- One of two upright arms that carry a tilting camera head of 5 kg between them. 20 a year.
- Datum: the tilt axis; x outward from the yoke's middle, z up.
- It stands on an aluminium crossbar, 60 mm wide and 12 thick, whose top lies at z = -141 and whose end is at x = 142.
- It holds a steel trunnion: a 28 mm spigot, with a flange 50 mm across and 3 thick on the arm's outer face, and four M4 screws on a 40 mm circle.
- The two trunnions must lie in line, since bearings run on them.
- Inside, a cover lies at x = 131.5; outside, cables run from x = 146.
- Four cables with 9 x 11 mm plugs cross the arm just above the crossbar.
- An outer cover is screwed on at z = -60, from the front or back edge.
- Worst knock: 100 N along the tilt axis, perhaps on one arm alone.

What matters is that the bore stands true to the foot, because the trunnions can't lie in line without it. I laser-cut the outline from 10 mm 6061-T6 plate, then mill the 28 mm bore and the foot in one set-up.

The arm is 60 mm wide like the crossbar, and round at the top. With the flange, 10 mm fits between cover and cables. A notch 18 mm wide and 22 high in the foot lets the plugs through.

The knock bends the arm most at the notched foot: 100 x 141 / (42 x 10² / 6) = 20 MPa. The screws are harder pressed. They sit only 5 mm from the foot's edge, so the two M5 share 14.1 N m / 5 mm and take 1.4 kN each. I give them 15 mm of thread. Two 4 mm dowels locate the foot.

M3 threads in both edges let one piece serve on either side.

The model, in FreeCAD:

```python
"""Yoke arm. Its milled foot stands it square on the crossbar, and so sets the two trunnions in line.

Here x counts outward from the middle of the arm's thickness, which lies 137 from the yoke's middle."""

import math
import FreeCAD as App
import Part
from FreeCAD import Vector

DOWN = Vector(0, 0, -1)
RIGHT = Vector(1, 0, 0)
SIDES = (1, -1)
PITCH = {3: 0.5, 4: 0.7, 5: 0.8, 6: 1.0, 8: 1.25}


def circle(r, count, start=0):
    return [(r * math.cos(a), r * math.sin(a)) for a in (math.radians(start + 360 * k / count) for k in range(count))]


PLATE_T = 5
FLOOR_Z = 68
FLOOR_TOP = FLOOR_Z + PLATE_T
POST_H = 213
DECK_Z = FLOOR_TOP + POST_H
DECK_TOP = DECK_Z + PLATE_T
WAIST_H = 55
TORSO_Z = 343
FRAME_H = DECK_TOP + WAIST_H + PLATE_T - TORSO_Z
RAIL_L = 885
PAN_PLATE_T = 6
PAN_Z = TORSO_Z + FRAME_H + RAIL_L + PAN_PLATE_T
SPINDLE_TOP = 136
PIN_PRESS = 0.03
TILT_Z = 1531
CORE_W, ARM_X, ARM_T, BAR_T = 60, 132, 10, 12
BAR_Z = PAN_Z + SPINDLE_TOP - TILT_Z
ARM_FOOT = BAR_Z + BAR_T
ARM_MID = ARM_X + ARM_T / 2
ARM_SCREW_Y, ARM_DOWEL_Y, ARM_NOTCH = 22.5, 14.5, (18, 22)
ARM_DOWEL_IN = 9
COVER_SCREWS = [(75, BAR_Z + BAR_T / 2), (ARM_MID, -60)]
TRUNNION_D = 28
TRUNNION_SCREWS = circle(20, 4, 45)


def holes(d, points, way, depth):
    """Plain holes in a face that looks along way."""
    return [Part.makeCylinder(d / 2, depth, p, -way) for p in points]


def drilled(d, points, way, depth, tip):
    """Holes with a pointed end, which reaches tip beyond their depth."""
    ends = [Part.makeCone(d / 2, 0, tip, p - way * depth, -way) for p in points]
    return [hole.fuse(end) for hole, end in zip(holes(d, points, way, depth), ends)]


def blind_threads(size, points, way, depth):
    """Tapped holes, drilled two pitches deeper than their thread."""
    core, end = round(size - PITCH[size] + 0.01, 1), depth + 2 * PITCH[size]
    return holes(size, points, way, depth) + drilled(core, points, way, end, 0.3 * core)


def lead_in(d, points, way, size=0.5):
    return [Part.makeCone(d / 2 + size, d / 2, size, p, -way) for p in points]


def rounded_notch(w, h, r):
    """A block through the arm's thickness, centred on the foot, with its long edges rounded."""
    block = Part.makeBox(2 * ARM_T, w, h, Vector(-ARM_T, -w / 2, ARM_FOOT - h / 2))
    return block.makeFillet(r, [e for e in block.Edges if e.BoundBox.XLength > ARM_T])


seat, deep = 4 - PIN_PRESS, ARM_DOWEL_IN + 1

x, r = -ARM_T / 2, CORE_W / 2
sides = Part.makePolygon([Vector(x, -r, 0), Vector(x, -r, ARM_FOOT), Vector(x, r, ARM_FOOT), Vector(x, r, 0)])
crown = Part.Arc(Vector(x, r, 0), Vector(x, 0, r), Vector(x, -r, 0)).toShape()
part = Part.Face(Part.Wire(sides.Edges + [crown])).extrude(RIGHT * ARM_T)

part = part.cut(rounded_notch(ARM_NOTCH[0], 2 * ARM_NOTCH[1], 6))  # the cables' way

trunnion = [Vector(ARM_T / 2, 0, 0)]
screws = [Vector(ARM_T / 2, y, z) for y, z in TRUNNION_SCREWS]
dowels = [Vector(0, s * ARM_DOWEL_Y, ARM_FOOT) for s in SIDES]

tools = holes(TRUNNION_D, trunnion, RIGHT, ARM_T)
tools += lead_in(TRUNNION_D, trunnion, RIGHT)
tools += holes(4, screws, RIGHT, ARM_T)
tools += blind_threads(5, [Vector(0, s * ARM_SCREW_Y, ARM_FOOT) for s in SIDES], DOWN, 15)
tools += holes(seat, dowels, DOWN, deep) + drilled(3.8, dowels, DOWN, deep + 0.5, 1.1)
for s in SIDES:
    tools += blind_threads(3, [Vector(0, s * CORE_W / 2, COVER_SCREWS[1][1])], Vector(0, s, 0), 9)
for tool in tools:
    part = part.cut(tool)

result = part.removeSplitter()
Part.show(result)
```
